- Joins the lower door bracket of a tall refrigerator to the cabinet's front, on whichever side the door hangs.
- Datum: the middle one of three M5 threads in the cabinet, which lie in a level row at 32 mm pitch. Plus x points right.
- Bracket: three M6 screws at (-12, -26), (11, -35) and (34, -26) mm with the door hung on the right. On the left these x values change sign.
- The two lower corners of a steel channel's end, 76 mm wide over both, lie flush with the cabinet's face from 30 to 39 mm below the datum and can take pressure.
- The gasket starts 10 mm above the datum.
- From 6 mm below the datum upward, the door's corner sweeps to 7.3 mm from the cabinet's face.
- Load: a door of about 25 kg hangs 52 mm in front of that face: 245 x 52 = 12,700 N mm.
- 1,500 a year, in rooms that are wet-cleaned.

The door's corner decides the thickness. It passes 7.3 mm from the cabinet, so a 6 mm plate leaves 1.3 mm and an 8 mm one would be struck. For the same reason the three M5 screws are countersunk.

I laser-cut the plate from S235, then drill, countersink, tap and zinc-plate it. It is 96 mm wide and 49 mm high.

- **Top edge:** 7 mm above the screw row, 3 mm clear of the gasket.
- **Bottom edge:** 42 mm below the row, so that the plate covers the channel's end. The door's weight pulls on the screws and presses the plate on the channel about 35 mm lower: 12,700 / 35 = 363 N, or about 120 N a screw.
- **Threads:** six M6 holes, the bracket's three and their mirror image. One plate thus serves either hand. On the cabinet's left the 0.8 mm front sheet covers the M5 thread 32 mm right of the datum, and only two of the three M5 screws would go in. I therefore ask the base panel's designer for a 5.5 mm hole over that thread in every panel, the mirror image of the one on the right. Six millimetres give M6 six turns.
- **Strength:** across the row of four threads 72 mm of width is left: 12,700 / (72 x 6² / 6) = 29 MPa at most.

The model, in CadQuery:

```python
"""Hinge plate. x runs right and y up on the cabinet's front, from its middle at floor level.
The datum is at (HINGE_X, HINGE_Z); the plate's back lies on z = 0."""

import cadquery as cq

PLATE = 6
HINGE_X, HINGE_Z, HINGE_PITCH, HINGE_W, HINGE_FOOT, HINGE_TOP = 338, 161, 32, 96, 119, 168
BRACKET_X = 349
BRACKET_SCREWS = [(BRACKET_X + x, z) for x, z in [(-23, 135), (0, 126), (23, 135)]]
PLATE_HOLES = [(HINGE_X + side * (x - HINGE_X), z) for x, z in BRACKET_SCREWS for side in (-1, 1)]  # for either hand

result = (
    cq.Workplane("XY", origin=(HINGE_X, (HINGE_FOOT + HINGE_TOP) / 2, 0))
    .box(HINGE_W, HINGE_TOP - HINGE_FOOT, PLATE, centered=(True, True, False))
    .edges("|Z")
    .fillet(3)
    .faces(">Z")
    .workplane(origin=(HINGE_X, HINGE_Z, PLATE))
    .rarray(HINGE_PITCH, 1, 3, 1)
    .cskHole(2 * 2.75, 2 * 5.6, 90)
    .faces(">Z")
    .workplane(origin=(0, 0, PLATE))
    .pushPoints(PLATE_HOLES)
    .hole(2 * 3)
)
```
